The tray carries a drone's battery above its water tank. Datum: drone's centre, y back, z from the tray's underside.

It rests on two cross beams, with M4 screws at (±140, ±95). M6 screws at (±120, ±95) pass tray and beams and hold up the tank. The battery is 200 x 240 x 130 mm, 6 kg, centred at y 15, on 2 mm pads. It slides in from behind and must not creep out. A separate angle stops it in front, with M4 at (±70, -114.5). Two 25 mm straps pass down its sides at y -23 and 55. A radar looks forward on M4 screws at x ±24, z 51.5, with its back at y -129.

Landings reach 3 g. The tank's top is 23.5 mm below, and its upper front edge at y -122. It is wet there. 100 a year.

Floor, rear stop and radar mount can all be one sheet: 5052, 2 mm thick, which bends to a 3 mm radius without cracking. It is laser cut and folded, so it needs no tool of its own.

At the back a lip turns up across the full 300 mm. It stands 16 mm above the floor, so the battery on its pads is lifted 14 mm to pass it, and then sits 0.5 mm from it. In front an 80 mm wide flange rises for the radar. Beside it two aprons reach 33 mm below the floor and stiffen the free edge; they pass in front of the tank. Gaps between flange and aprons let them bend opposite ways.

Six windows of 70 x 60 mm with round corners save mass where nothing is fastened. Slots of 32 x 5 mm take the straps close to the battery's sides. The tray is anodised black.

The part in CadQuery (millimetres):

```python
"""Battery tray."""

import math
import cadquery as cq

CLEAR = {3: 3.4, 4: 4.5, 5: 5.5, 6: 6.6}  # ISO 273 medium
RADAR_Z = 415
RADAR_SCREWS = (-24, 24)
SHEET_T = 2
BEND_R = 3
HANGER_Y = 95  # the screws through tray and beams
TRAY_Z = 363.5
TRAY_HALF = 150
TRAY_SCREWS = [(x, y) for x in (-140, 140) for y in (-HANGER_Y, HANGER_Y)]
APRON_X = 48  # either side of the radar the tray's front is folded down over the tank's deck
APRON_L = 30
RADAR_FLANGE = (80, 68)  # width, height
TRAY_WINDOWS = [(x, y) for x in (-46, 46) for y in (-62, 16, 94)]
TRAY_WINDOW = (70, 60, 12)
BATTERY = (200, 240, 130)
BATTERY_Y = 15
BATTERY_PLAY = 0.5  # at each end, between the tray's lip and the stop; the straps hold it down between them
TRAY_Y = (-118, BATTERY_Y + BATTERY[1] / 2 + BATTERY_PLAY - BEND_R)
TRAY_LIP = 13
STOP_Y = BATTERY_Y - BATTERY[1] / 2 - BATTERY_PLAY
STOP_SCREWS = [(x, STOP_Y - 9) for x in (-70, 70)]
BELT_Y = (-23, 55)  # the battery's straps
BELT_W = 25
BELT_T = 1.5
TANK_NUTS = [(x, y) for x in (-120, 120) for y in (-HANGER_Y, HANGER_Y)]
RIGHT = (1, 0, 0)
LEFT = (-1, 0, 0)
BACK = (0, 1, 0)
FRONT = (0, -1, 0)


def both(size):
    return -size / 2, size / 2


def flange_section(plane, length):
    """A bend that leaves a sheet at the plane's origin along its x, turns toward its y, and runs on straight."""
    far, half_turn = BEND_R + SHEET_T, math.sin(math.radians(45))
    return (
        cq.Workplane(plane)
        .moveTo(0, 0)
        .threePointArc((BEND_R * half_turn, BEND_R - BEND_R * half_turn), (BEND_R, BEND_R))
        .lineTo(BEND_R, BEND_R + length)
        .lineTo(far, BEND_R + length)
        .lineTo(far, BEND_R)
        .threePointArc((far * half_turn, BEND_R - far * half_turn), (0, -SHEET_T))
        .close()
    )


TRAY_EDGE = [(RADAR_FLANGE[0] / 2, TRAY_Y[0] - 6), (RADAR_FLANGE[0] / 2, TRAY_Y[0]), (APRON_X, TRAY_Y[0]), (APRON_X, TRAY_Y[0] - 6), (TRAY_HALF, TRAY_Y[0] - 6), (TRAY_HALF, TRAY_Y[1])]
BELT_SLOTS, BELT_SLOT = [(side * (BATTERY[0] + BELT_T) / 2, y) for side in (-1, 1) for y in BELT_Y], (BELT_W + 7, 5)
RADAR_Y = TRAY_EDGE[0][1] - BEND_R - SHEET_T


def tray_floor():
    windows = (
        cq.Workplane("XY")
        .pushPoints(TRAY_WINDOWS)
        .rect(*TRAY_WINDOW[:2])
        .extrude(SHEET_T)
        .edges("|Z")
        .fillet(TRAY_WINDOW[2])
    )
    return (
        cq.Workplane("XY")
        .polyline(TRAY_EDGE + [(-x, y) for x, y in TRAY_EDGE[::-1]])
        .close()
        .pushPoints(TANK_NUTS)
        .circle(CLEAR[6] / 2)
        .pushPoints(TRAY_SCREWS + STOP_SCREWS)
        .circle(CLEAR[4] / 2)
        .pushPoints(BELT_SLOTS)
        .slot2D(*BELT_SLOT, angle=90)
        .extrude(SHEET_T)
        .edges("|Z")
        .edges(cq.selectors.BoxSelector((-APRON_X - 1, TRAY_Y[0] - 1, -1), (APRON_X + 1, TRAY_Y[0] + 1, SHEET_T + 1)))
        .fillet(3)
        .cut(windows)
    )


radar_flange = flange_section(cq.Plane((0, TRAY_EDGE[0][1], SHEET_T), FRONT, LEFT), RADAR_FLANGE[1]).extrude(RADAR_FLANGE[0] / 2, both=True)
lip = flange_section(cq.Plane((0, TRAY_Y[1], SHEET_T), BACK, RIGHT), TRAY_LIP).extrude(TRAY_HALF, both=True)
tray = tray_floor().union(radar_flange).union(lip)
for x in both(APRON_X + TRAY_HALF):
    apron = flange_section(cq.Plane((x, TRAY_EDGE[0][1], 0), FRONT, RIGHT), APRON_L).extrude((TRAY_HALF - APRON_X) / 2, both=True)
    tray = tray.union(apron)

radar_holes = (
    cq.Workplane("XZ", origin=(0, RADAR_Y, RADAR_Z - TRAY_Z))
    .pushPoints([(x, 0) for x in RADAR_SCREWS])
    .circle(CLEAR[4] / 2)
    .extrude(-SHEET_T)
)

result = tray.cut(radar_holes)
```
